Three switches must be held inside a lifting column's inner tube, 86 x 46 inside. A screw port fills each of its corners, beyond 33.5 from the axis in x and 13.5 in y. Datum: the plate that closes its foot, on the axis, x along the wide side.

- Two reed switches, 14 wide, with M3 holes at x = 31.5, 14 apart, centred at heights 137 and 450.
- A microswitch centred at x = 31, with two M2 holes 9.5 apart at height 18.8. It needs 1.3 of height adjustment either way.
- All have their backs at y = 5.5 and face -y.

A shaft of 31.5 diameter turns on the axis. A screw head of 10 diameter moves up and down at (23, 0) below the microswitch. The plate has M3 threads at (22, 17) and (29, 17). At height 489 a housing has a hole at (20.5, 7), 5.5 wide and 6 deep. The switches' six leads, 1.2 thick, run up to a slot in the housing at (39, 0), and must stay off the shaft. The tube shakes in a van, and can't be reached once built.

One strip from floor to housing keeps all three switches in line, and can be fitted out on the bench. It is laser cut from 3 mm 5052 with one bend. Three millimetres give the reed switches' M3 threads six turns.

The web starts at x = 18.5 and is up to 23 wide. Its front face at y = 5.5 passes the moving screw head with 0.5 to spare. The foot bends to +y, away from that head, and has two 3.4 holes over the plate's threads.

The microswitch is held in two upright slots, 5 x 3. An M2 screw can move 1.5 either way in them, which covers the 1.3 asked.

Above the upper reed switch the web narrows to a tongue 4 wide. It enters the housing's hole by 5; its diagonal is 5.0 in a 5.5 bore. So the top is held against shaking without a screw that nobody could reach.

The leads run for up to 460 beside the turning shaft. Shaken loose, they could chafe through on it, and two bare wires that touch would bridge a switch. So four cable ties, 2.5 wide, hold them against the web's front face, over 10 from the shaft. Each tie passes through a pair of 3.5 holes at x = 28 and 36, which leaves 3.75 of web beside the outer hole, more than the sheet's thickness. The pairs are at heights 60, 170, 290 and 420, clear of the switches, so no lead runs more than 130 between ties. The leads are drawn straight and tied before the tube goes on.

CAD program (build123d, mm):

```python
"""Switch rail. It stands on the plate at the tube's foot and carries the microswitch (TRIP), both reed switches and their leads; its tongue enters the housing."""

import math
from build123d import *

X, Y, Z = Vector(1, 0, 0), Vector(0, 1, 0), Vector(0, 0, 1)
SIDES = (1, -1)
CLEAR = {3: 3.4, 4: 4.5, 5: 5.5, 6: 6.6}
LIFT = 590
STAGE = LIFT / 2
TUBE_L = 514
MIDDLE_Z, INNER_Z, INNER_L = 6, 38, 489
PEG_PITCH = 18
PAD_HIGH = TUBE_L - 32
NUT_PLATE_T = 4
SHOULDER_L = 10
SHOULDER_HEAD_H = 4.5
LIFT_OFF = SHOULDER_L - NUT_PLATE_T  # how far the screw head moves below the microswitch
RAIL_X, RAIL_Y, RAIL_W, RAIL_T, RAIL_FOOT_W, RAIL_FOOT_L, RAIL_TONGUE = 18.5, 5.5, 23, 3, 14, 16.5, (4, 5)
RAIL_SCREWS = [(RAIL_X + RAIL_FOOT_W / 2 + s * 3.5, 17) for s in SIDES]
REED_L = 23
REED_PITCH = 14
REED_HOLE_X = -3.5
REED_X = 35
REED_BEYOND = 9
MAGNET_Z = MIDDLE_Z + PAD_HIGH - PEG_PITCH / 2 - INNER_Z  # this and the next heights count from the foot of the inner tube
REED_Z = (MAGNET_Z + REED_BEYOND, MAGNET_Z - STAGE - REED_BEYOND)  # a magnet on the next tube out works the reeds; it never passes one, so each opens in one zone only
TRIP_PITCH = 9.5
TRIP_HINGE = (-8.6, 7.6)
TRIP_REACH = 16
TRIP_SLOPE = 2
TRIP_SLOT = (5, 3)  # the switch is slid down 0.5 past its click with the screw head at its highest, and clamped there
TRIP_X, TRIP_Z = 31, LIFT_OFF + SHOULDER_HEAD_H + TRIP_HINGE[1] + TRIP_REACH * math.sin(math.radians(TRIP_SLOPE)) + 0.15
TIE_HOLE_D, TIE_X, TIE_Z = 3.5, (28, 36), (60, 170, 290, 420)  # pairs of holes for the cable ties that hold the leads
SHEET, BEND_R = 1.5, 1.5


def at(origin, z=Z, x=None):
    """The place whose own z and x point the given ways."""
    z = Vector(z)
    return Location(Plane(origin=origin, z_dir=z, x_dir=x or (Y if abs(z.X) > 0.9 else X)))


def fold(root, out, up, width, leg, t=SHEET, r=BEND_R, angle=90):
    """A bend and its leg. root: the middle of the line where the outer face stops being flat; the sheet runs on toward out and turns toward up."""
    plane = Plane(origin=root, x_dir=out, z_dir=Vector(out).cross(Vector(up)))
    turn = lambda radius, a: Vector(radius * math.sin(math.radians(a)), r + t - radius * math.cos(math.radians(a)))
    run = Vector(math.cos(math.radians(angle)), math.sin(math.radians(angle))) * leg
    with BuildPart() as flange:
        with BuildSketch(plane):
            with BuildLine():
                for radius in (r, r + t):
                    ThreePointArc(turn(radius, 0), turn(radius, angle / 2), turn(radius, angle))
                Line(turn(r, 0), turn(r + t, 0))
                Polyline(turn(r, angle), turn(r, angle) + run, turn(r + t, angle) + run, turn(r + t, angle))
            make_face()
        extrude(amount=width / 2, both=True)
    return flange.part


REEDS, TRIP = [at((REED_X, RAIL_Y, z), -Y) for z in REED_Z], at((TRIP_X, RAIL_Y, TRIP_Z), -Y, -X)
REED_HOLES = [reed * Pos(REED_HOLE_X, s * REED_PITCH / 2) for reed in REEDS for s in SIDES]
TRIP_HOLES = [TRIP * Pos(s * TRIP_PITCH / 2, 0) for s in SIDES]

out, (tongue_w, tongue_l) = 2 * RAIL_T, RAIL_TONGUE
with BuildPart() as rail:
    with BuildSketch(Plane((RAIL_X, RAIL_Y, 0), X, -Y)) as web:
        Polygon((0, out), (RAIL_FOOT_W, out), (RAIL_FOOT_W, out + RAIL_T), (RAIL_W, 2 * out), (RAIL_W, REED_Z[0] + REED_L / 2), (tongue_w, INNER_L - tongue_l), (tongue_w, INNER_L + tongue_l),
                (0, INNER_L + tongue_l), align=None)
        chamfer(web.vertices().group_by(Axis.Y)[-1], 1)
    extrude(amount=RAIL_T, dir=Y)
    add(fold((RAIL_X + RAIL_FOOT_W / 2, RAIL_Y, out), -Z, Y, RAIL_FOOT_W, RAIL_FOOT_L - out, RAIL_T, RAIL_T))
    with Locations(*[(x, y, RAIL_T) for x, y in RAIL_SCREWS]):
        Hole(CLEAR[3] / 2, RAIL_T)
    with Locations(*REED_HOLES):
        Hole(1.5, RAIL_T)
    with Locations(*[at((x, RAIL_Y, z), -Y) for x in TIE_X for z in TIE_Z]):
        Hole(TIE_HOLE_D / 2, RAIL_T)
    with BuildSketch(*[Plane(hole) for hole in TRIP_HOLES]):
        SlotOverall(*TRIP_SLOT, rotation=90)
    extrude(amount=-RAIL_T, mode=Mode.SUBTRACT)

result = rail.part
```
